Two of these blocks carry a slide's plate along two tubes; we need 3,000 a year.

Datum is the spindle axis at the drive-side face; the block is 50 mm long.
- Tube axes lie 35 mm either side. Slit plastic liners surround them, 31.96 mm outside, with a 33.4 mm collar and a 32.8 mm bead within 2 mm of the ends. Their running play must be adjustable.
- The plate's underside is 27 mm away, with M6 threads 25 mm in and 57 mm either side, and a 6 mm dowel between them.
- The machine lies 27 mm away on the other side.
- One block holds a bronze nut: flange 33.8 × 4 mm, body 19.96 × 24 mm. A 5 mm ring covers it, with six M3 × 12 screws on a 26 mm circle. Nothing may stand proud.

The nut pushes with up to 2,650 N; each liner carries 800 N.

Adjustable play means bores that close a little. Each 32 mm liner bore is slit from the side, and two M6 screws across the slit draw it in. Their nuts lie in cast hexagon pockets, 11 mm across flats, and cannot turn. Those pockets make a gravity die casting in A356 the sensible form.

Recesses 33.6 mm wide and 2 mm deep at both faces take the liners' collars and beads. The nut's seat is 34 mm across and 9 mm deep, so flange and ring end flush. Its web to the liner bore is 2 mm, and only 1.2 mm beside the collar's recess. Behind it a 20 mm bore centres the nut, and the M3 threads are 8 mm deep.

The plate screws seat past the slit, so they do not alter the play. One reamed dowel hole, 8 mm deep, locates the block and still lets it swivel into line. The block reaches 25 mm toward the machine and clears it by 2 mm.

CAD program (build123d, mm):

```python
"""Sliding block.

The origin is on the spindle axis in the drive-side face, which is machined; x runs to the cast face.
The block is drawn upside down: its mounting face, at z = -27, takes the plate, and its top faces the machine.
"""

import math
from build123d import *

WIDTH = 130
AXIS_HEIGHT = 27  # tubes and screw above a block's mounting face
TUBE_PITCH = 70
LEAD_IN = 0.5  # chamfer on bores and shaft ends
EDGE_BREAK = 0.3  # on machined edges that a hand meets
BLOCK_LENGTH = 50
BLOCK_HEIGHT = 52
BLOCK_TOP = BLOCK_HEIGHT - AXIS_HEIGHT
BLOCK_RADIUS = 1.5
DRAFT = 1
SLIT = 2.5
SLIT_LIP = 0.5  # chamfer on a slit's lips, where they are cast
MOUNT_PITCH = 114  # across the unit, for M6 screws
CLAMP_PITCH = 32  # along the unit
POCKET_FLATS, POCKET_RADIUS = 11, 1
HEAD_POCKET = 7
NUT_POCKET = 14
MOUNT_POCKET = 20
MOUNT_SEAT = 21  # under a mounting screw's head, below the slit
MOUNT_COUNTERBORE = 10.5
M6_CLEARANCE = 6.6
WINDOW_D = 25  # round the screw, in the cast face
UPRIGHT_HOLES = (92, 35)  # for M5 screws, to stand the unit on its end
UPRIGHT_D = 5.5
ACCESSORY_HOLES = 28  # square of blind holes in the cast face
ACCESSORY_D = 4.2
ACCESSORY_DEPTH = 12
SLIDER_WINDOW = 14  # depth of the window
LINER_SEAT_D = 32
LINER_RECESS_D = 33.6
LINER_RECESS = 2
DOWEL_D = 6
DOWEL_TIGHT = DOWEL_D - 0.02
DOWEL_DRILL, DOWEL_RUN_OUT = 5.8, 0.6
DOWEL_IN_BLOCK = 8
RING_SEAT_D = 34
RING_THICKNESS = 5
RING_CIRCLE, RING_SCREWS, RING_START = 26, 6, 30
RING_THREAD, RING_DRILL = 8, 10.5  # M3 in the block
NUT_SEAT_D = 20
NUT_FLANGE = 4
RING_SEAT = RING_THICKNESS + NUT_FLANGE


def corners(a, b):
    """The four points of a hole pattern a by b."""
    return [(i * a / 2, j * b / 2) for i, j in ((-1, -1), (1, -1), (1, 1), (-1, 1))]


TUBES = [(side * TUBE_PITCH / 2, 0) for side in (-1, 1)]
MOUNTS = [(BLOCK_LENGTH / 2, side * MOUNT_PITCH / 2) for side in (-1, 1)]
CLAMPS = [(BLOCK_LENGTH / 2 + x, y) for x, y in corners(CLAMP_PITCH, MOUNT_PITCH)]
RING_HOLES = [(RING_CIRCLE / 2 * math.cos(a), RING_CIRCLE / 2 * math.sin(a)) for a in (math.radians(RING_START + k * 360 / RING_SCREWS) for k in range(RING_SCREWS))]
MACHINED_FACE = Plane(origin=(0, 0, 0), x_dir=(0, -1, 0), z_dir=(-1, 0, 0))
CAST_FACE = Plane.YZ.offset(BLOCK_LENGTH)
TOP_FACE = Plane.XY.offset(BLOCK_TOP)
MOUNTING_FACE = Plane(origin=(0, 0, -AXIS_HEIGHT), x_dir=(1, 0, 0), z_dir=(0, 0, -1))


def on(plane, points):
    return Locations(*[plane * Pos(*p) for p in points])


def drill(d, depth):
    """A blind hole with the drill's point and a broken edge, down from the current locations."""
    point = d / 2 / math.tan(math.radians(59))
    with BuildPart(mode=Mode.PRIVATE) as tool:
        with BuildSketch(Plane.XZ):
            Polygon((0, 0), (0, -depth - point), (d / 2, -depth), (d / 2, -EDGE_BREAK), (d / 2 + EDGE_BREAK, 0), align=None)
        revolve(axis=Axis.Z)
    return tool.part


def stepped_hole(d, length, drilled, depth, mouth=0, point=True):
    """A blind hole that is tapped or reamed to d, with the drill's hole below it and a chamfer at its mouth."""
    tip = depth + point * drilled / 2 / math.tan(math.radians(59))
    entry = [(d + 2 * mouth, 0), (d, -mouth)] if mouth else [(d, 0)]
    return turned([(0, 0), *entry, (d, -length), (drilled, -length), (drilled, -depth), (0, -tip)])


def turned(profile):
    """A solid of revolution about z through (diameter, z) points."""
    with BuildPart(mode=Mode.PRIVATE) as part:
        with BuildSketch(Plane.XZ):
            with BuildLine():
                Polyline([(d / 2, z) for d, z in profile], close=True)
            make_face()
        revolve(axis=Axis.Z)
    return part.part


def hexagon_pocket(depth, stock=0):
    """A cast pocket for an M6 nut or screw head, down from a face that may still carry stock."""
    with BuildPart(mode=Mode.PRIVATE) as pin:
        with BuildSketch(Plane.XY.offset(stock)):
            RegularPolygon(POCKET_FLATS / 2 + stock * math.tan(math.radians(DRAFT)), 6, major_radius=False)
        extrude(amount=-depth - stock, taper=DRAFT)
        fillet(pin.edges().group_by(Axis.Z)[1], POCKET_RADIUS)
    return pin.part


def slit_groove(stock=0):
    """A cast vee along a side and the cast face. The saw takes its root, and its flanks stay as the slit's coated lips."""
    side, depth = WIDTH / 2, SLIT / 2 + SLIT_LIP
    with BuildPart(mode=Mode.PRIVATE) as groove:
        with BuildLine() as path:
            FilletPolyline((-stock, side), (BLOCK_LENGTH, side), (BLOCK_LENGTH, TUBE_PITCH / 2), radius=BLOCK_RADIUS)
        with BuildSketch(Plane.YZ.offset(-stock)) as vee:
            Polygon((side - depth, 0), (side + depth, -2 * depth), (side + depth, 2 * depth), align=None)
            fillet(vee.vertices().sort_by(Axis.X)[0], BLOCK_RADIUS)
        sweep(path=path.line)
    return groove.part


def block_casting(window_depth, stock=0):
    """The cast form of a block, with stock on its machined face and its mounting face."""
    head_pocket, mount_pocket, nut_pocket = hexagon_pocket(HEAD_POCKET), hexagon_pocket(MOUNT_POCKET), hexagon_pocket(NUT_POCKET, stock)
    groove = slit_groove(stock)
    grooves = [groove, groove.mirror(Plane.XZ)]
    with BuildPart() as casting:
        with BuildSketch(Plane.XY.offset(-AXIS_HEIGHT - stock)):
            with Locations((-stock, 0)):
                Rectangle(BLOCK_LENGTH + stock, WIDTH, align=(Align.MIN, Align.CENTER))
        extrude(amount=BLOCK_HEIGHT + stock)
        fillet([e for e in casting.edges() if e.center().X > 1 and e.center().Z > 1 - AXIS_HEIGHT], BLOCK_RADIUS)
        with on(TOP_FACE, CLAMPS):
            add(head_pocket, mode=Mode.SUBTRACT)
        with on(TOP_FACE, MOUNTS):
            add(mount_pocket, mode=Mode.SUBTRACT)
        with on(MOUNTING_FACE, CLAMPS):
            add(nut_pocket, mode=Mode.SUBTRACT)
        with BuildSketch(CAST_FACE):
            Circle(WINDOW_D / 2)
        extrude(amount=-window_depth, taper=DRAFT, mode=Mode.SUBTRACT)
        add(grooves, mode=Mode.SUBTRACT)
    return casting.part


def block_with_clamps(window_depth):
    """The casting with the holes and slits that end blocks and sliding blocks share."""
    accessory_hole = drill(ACCESSORY_D, ACCESSORY_DEPTH)
    casting = block_casting(window_depth)
    with BuildPart() as block:
        add(casting)
        faced = block.faces().sort_by(Axis.X)[0].edges() + block.faces().sort_by(Axis.Z)[0].edges()
        chamfer([e for e in block.edges() if e in faced and abs(e.center().Z) > SLIT], EDGE_BREAK)
        with on(TOP_FACE, CLAMPS):
            Hole(M6_CLEARANCE / 2)
        with on(TOP_FACE, MOUNTS):
            CounterBoreHole(M6_CLEARANCE / 2, MOUNT_COUNTERBORE / 2, BLOCK_HEIGHT - MOUNT_SEAT)
        with on(MOUNTING_FACE, MOUNTS):
            CounterSinkHole(M6_CLEARANCE / 2, M6_CLEARANCE / 2 + EDGE_BREAK, MOUNT_SEAT, 90)
        for face in (MACHINED_FACE, CAST_FACE):
            with on(face, corners(*UPRIGHT_HOLES)):
                CounterSinkHole(UPRIGHT_D / 2, UPRIGHT_D / 2 + EDGE_BREAK, counter_sink_angle=90)
        with on(CAST_FACE, corners(ACCESSORY_HOLES, ACCESSORY_HOLES)):
            add(accessory_hole, mode=Mode.SUBTRACT)
        with Locations(*[(BLOCK_LENGTH / 2, side * WIDTH / 2) for side in (-1, 1)]):
            Box(BLOCK_LENGTH, WIDTH - TUBE_PITCH, SLIT, mode=Mode.SUBTRACT)
        vee = (SLIT + 2 * EDGE_BREAK) / math.sqrt(2)  # breaks the slits' lips in the machined face
        with Locations(*[(0, side * WIDTH / 2) for side in (-1, 1)]):
            Box(vee, WIDTH - TUBE_PITCH, vee, rotation=(0, 45, 0), mode=Mode.SUBTRACT)
    return block.part


blank = block_with_clamps(SLIDER_WINDOW)
ring_hole = stepped_hole(3, RING_THREAD, 2.5, RING_DRILL)
dowel_hole = stepped_hole(DOWEL_TIGHT, DOWEL_IN_BLOCK, DOWEL_DRILL, DOWEL_IN_BLOCK + DOWEL_RUN_OUT, EDGE_BREAK)
with BuildPart() as block:
    add(blank)
    for face in (MACHINED_FACE, CAST_FACE):
        with on(face, TUBES):
            Hole(LINER_SEAT_D / 2)
            CounterSinkHole(LINER_RECESS_D / 2, LINER_RECESS_D / 2 + EDGE_BREAK, LINER_RECESS, 90)
    with Locations(MACHINED_FACE):
        CounterSinkHole(RING_SEAT_D / 2, RING_SEAT_D / 2 + EDGE_BREAK, RING_SEAT, 90)
    with Locations(MACHINED_FACE.offset(-RING_SEAT)):
        CounterSinkHole(NUT_SEAT_D / 2, NUT_SEAT_D / 2 + LEAD_IN, counter_sink_angle=90)
    with on(MACHINED_FACE.offset(-RING_SEAT), RING_HOLES):
        add(ring_hole, mode=Mode.SUBTRACT)
    with on(MOUNTING_FACE, [(BLOCK_LENGTH / 2, 0)]):
        add(dowel_hole, mode=Mode.SUBTRACT)

result = block.part
```
